In a DN100 sprinkler valve this part closes the bore against 16 bar from either side, about 12.9 kN, and swings 90° to open. It turns in a rubber liner of 100 mm bore, 5 mm thick, which has two flats 47 mm above and below the centre to seal round the stems. The upper stem, measured from the centre, has a 13 mm square with 1.5 mm corners from 23 to 40 mm, flats parallel to the closed disc, and is 16 mm round beyond. The lower stem is a plain 16 mm pivot reaching to 24.8 mm. Turning takes up to 55 N·m, and 153 N·m if something blocks it. It stays wet for years; 3,000 are needed annually.

Ductile iron carries the load cheaply, and nickel plating gives the wet surface and the sealing edge their protection. The casting parts in the plane of the disc.

The edge is turned to a sphere of 50.6 mm radius for 0.6 mm of squeeze, with 1 mm radii so that it doesn't cut the rubber. The hub ends are faced at 48 mm and press 1 mm into the liner's flats.

The section is a lens, 13.5 mm thick in the middle and about 6 mm at the rim. Supported at the stems, the middle sees about 145 N·m on a section modulus of 1,850 mm³, or 78 MPa. The hubs swell to 26 mm round the stem holes and fade into the lens, which keeps the open disc slim.

The blind square is broached to 26 mm depth, and a 13.5 mm drilling runs 5 mm deeper for the chips.

The model, in FreeCAD:

```python
"""Disc."""

import math
import FreeCAD as App
import Part
from FreeCAD import Vector

BLEND = 3  # fillets of castings
POINT = 140  # drill point; holes are lists of (diameter, depth) steps
BORE_R = 50
SQUEEZE = 0.6
DISC_R, DISC_T, DISC_RIM, DISC_EDGE = BORE_R + SQUEEZE, 13.5, 4.5, 1  # thick enough for the 12.9 kN of 16 bar
HUB_END, HUB_R, NOSE_R, NOSE_Z = 48, 13, 11, 21
STEM_D = 16
DISC_SQUARE = 13
SQUARE_R = 1.5
DRIVE_HOLE, DRIVE_END = [(STEM_D, 9), (DISC_SQUARE + 0.5, 31)], 26  # with room for the broach's chips
PIVOT_HOLE = [(STEM_D, 23), (STEM_D - 0.25, 24)]

ORIGIN = Vector(0, 0, 0)
X, Y, Z = Vector(1, 0, 0), Vector(0, 1, 0), Vector(0, 0, 1)


def slope(height, angle):
    return height * math.tan(math.radians(angle))


def hole(steps, point=POINT):
    """A stepped hole down from z = 0 that ends in the drill's point."""
    tops, (d, end) = [0] + [depth for _, depth in steps], steps[-1]
    wall = [p for (size, depth), top in zip(steps, tops) for p in ((size / 2, -top), (size / 2, -depth))]
    profile = [(0, 0), *wall, (0, -end - slope(d / 2, 90 - point / 2)), (0, 0)]
    return Part.Face(Part.makePolygon([Vector(x, 0, z) for x, z in profile])).revolve(ORIGIN, Z, 360)


def disc_casting():
    """The rim and the hubs are still long."""
    lens_r, rise = DISC_R + 9, DISC_T / 2 - DISC_RIM / 3
    crown_r = (lens_r**2 + rise**2) / (2 * rise)
    half_angle = math.atan2(rise, lens_r)
    crown_mid = Vector(crown_r * math.sin(half_angle), -DISC_T / 2 + crown_r * (1 - math.cos(half_angle)), 0)
    crown_top, crown_end = Vector(0, -DISC_T / 2, 0), Vector(lens_r, -DISC_RIM / 3, 0)
    lens_profile = Part.Wire([
        Part.Arc(crown_top, crown_mid, crown_end).toShape(),
        *Part.makePolygon([crown_end, Vector(lens_r, 0, 0), ORIGIN, crown_top]).Edges,
    ])
    lens = Part.Face(lens_profile).revolve(ORIGIN, Y, 360)

    # the nose is an arc tangent to the side of the hub
    hub_end, nose = Vector(HUB_R + 0.5, 0, DISC_R + 4), Vector(NOSE_R, 0, NOSE_Z)
    tip = Vector(0, 0, NOSE_Z - NOSE_R + 0.8)
    side, chord = (nose - hub_end).normalize(), tip - nose
    length = chord.Length
    nose_mid = nose + (side * length + chord) * (length / (2 * (length + side.dot(chord))))
    hub_profile = Part.Wire([
        Part.LineSegment(hub_end, nose).toShape(),
        Part.Arc(nose, nose_mid, tip).toShape(),
        *Part.makePolygon([tip, Vector(0, 0, DISC_R + 4), hub_end]).Edges,
    ])
    # half a turn, on the -y side
    hub = Part.Face(hub_profile).revolve(ORIGIN, -Z, 180)

    # a fillet round the foot of each hub
    half = lens.fuse(hub).fuse(hub.rotated(ORIGIN, Y, 180))
    feet = [
        e for e in half.Edges
        if -DISC_T / 2 < e.CenterOfMass.y < -0.01 and abs(e.CenterOfMass.z) > 1
    ]
    half = half.makeFillet(BLEND, feet)
    return half.fuse(half.mirror(ORIGIN, Y))


def on_rim(edge):
    """Whether an edge borders the spherical rim."""
    on_sphere = all(abs(v.Point.Length - DISC_R) < 0.01 for v in edge.Vertexes)
    return on_sphere and abs(edge.CenterOfMass.y) > 1


disc = disc_casting().common(Part.makeSphere(DISC_R))
disc = disc.makeFillet(DISC_EDGE, [e for e in disc.Edges if on_rim(e)])  # so that it doesn't cut the seat
disc = disc.common(
    Part.makeBox(3 * DISC_R, 3 * DISC_R, 2 * HUB_END, Vector(-1.5 * DISC_R, -1.5 * DISC_R, -HUB_END))
)

square = Part.makeBox(
    DISC_SQUARE, DISC_SQUARE, DRIVE_END, Vector(-DISC_SQUARE / 2, -DISC_SQUARE / 2, HUB_END - DRIVE_END)
)
square = square.makeFillet(SQUARE_R, [e for e in square.Edges if e.BoundBox.ZLength > 1])

drive = hole(DRIVE_HOLE, 118).translated(Vector(0, 0, HUB_END)).fuse(square).removeSplitter()
pivot = hole(PIVOT_HOLE).rotated(ORIGIN, X, 180).translated(Vector(0, 0, -HUB_END))

result = disc.cut(drive).cut(pivot)
Part.show(result)
```
